The hub links a motor shaft to the sliding disc of its holding brake. Zero is the face of a 21 mm shaft collar that the hub rests on; distances run forwards.

The shaft seat is 19.03 mm and 9.6 long, with a 4 x 4 x 8 key, from 0.3 to 8.3, that stands 1.5 mm above it at the top. A bearing keeper begins at 8.1. The disc is 1.5 mm thick, lies from 0.6 to 2.1 and shifts a few tenths of a millimetre. It is fitted from the front after the hub, and its inner edge will be cut to match whatever form you choose, up to 40 mm across. A fixed plate with a 44 mm bore surrounds the front.

The brake holds 3.6 N m, and the shaft must not rock on its hub. 10,000 a year are needed.

A hub that may not rock on its shaft is shrunk on: the bore is 19.00 mm on a 19.03 mm seat, and the key backs the fit up. Teeth, bore and keyway all run straight along the axis, so I press and sinter it in steel and only ream the bore.

Twelve teeth, 4 mm wide, stand on a 28 mm root and reach 33 mm. They share 3.6 N m / 15.3 mm = 236 N, so the thin disc is loaded lightly. One tooth stands right over the keyway and backs the wall where it is cut. The tooth corners are rounded by 0.8 mm.

The hub is 7.5 mm long, 0.6 mm short of the keeper, which uses the room up to the keeper for the shrink fit. At the front the teeth taper over 0.6 mm to lead the disc on. At the collar end the bore has a 0.3 mm chamfer to start it on the shaft.

CAD program (build123d, mm):

```python
"""Brake hub. Keyed and shrunk on; z = 0 meets the shaft's collar."""

from build123d import *

SHAFT_EDGE = 0.3
KEY_FIT = 0.02
HUB_BORE = 19
HUB_KEY_W = 4
HUB_KEYWAY_H = 2.5
SPLINES, SPLINE_ROOT, SPLINE_TIP, SPLINE_W = 12, 28, 33, 4
SPLINE_LEAD = 0.6
HUB_L = 7.5
UP = (Align.CENTER, Align.CENTER, Align.MIN)


def half_section(*points):
    """A face to revolve about z, from (diameter, z) points; a third number rounds that corner."""
    with BuildSketch(Plane.XZ) as face:
        Polygon(*[(p[0] / 2, p[1]) for p in points], align=None)
        for d, z, radius in [p for p in points if len(p) == 3]:
            fillet(face.vertices().sort_by_distance((d / 2, z, 0))[0], radius)
    return face.sketch


def spline(play=0):
    with BuildSketch() as face:
        Circle((SPLINE_ROOT + play) / 2)
        with PolarLocations(SPLINE_ROOT / 2, SPLINES):
            RectangleRounded(SPLINE_TIP - SPLINE_ROOT + play, SPLINE_W + play, 0.8)
    return face.sketch


def hub_bore(d):
    with BuildSketch() as face:
        Circle(d / 2)
        Rectangle(HUB_KEY_W + KEY_FIT, HUB_BORE / 2 + HUB_KEY_W - HUB_KEYWAY_H + 0.3, align=(Align.CENTER, Align.MIN))
    return face.sketch


def hub_blank(bore):
    with BuildPart() as blank:
        extrude(spline(), HUB_L)
        extrude(hub_bore(bore), HUB_L, mode=Mode.SUBTRACT)
        # The teeth lead into the disc
        revolve(half_section((SPLINE_TIP - 2.4, HUB_L), (SPLINE_TIP - 0.6, HUB_L - SPLINE_LEAD), (SPLINE_TIP + 2, HUB_L - SPLINE_LEAD), (SPLINE_TIP + 2, HUB_L)), Axis.Z, mode=Mode.SUBTRACT)
    return blank.part


with BuildPart() as hub:
    add(hub_blank(HUB_BORE))
    Cone(HUB_BORE / 2 + SHAFT_EDGE, HUB_BORE / 2, SHAFT_EDGE, align=UP, mode=Mode.SUBTRACT)

result = hub.part
```
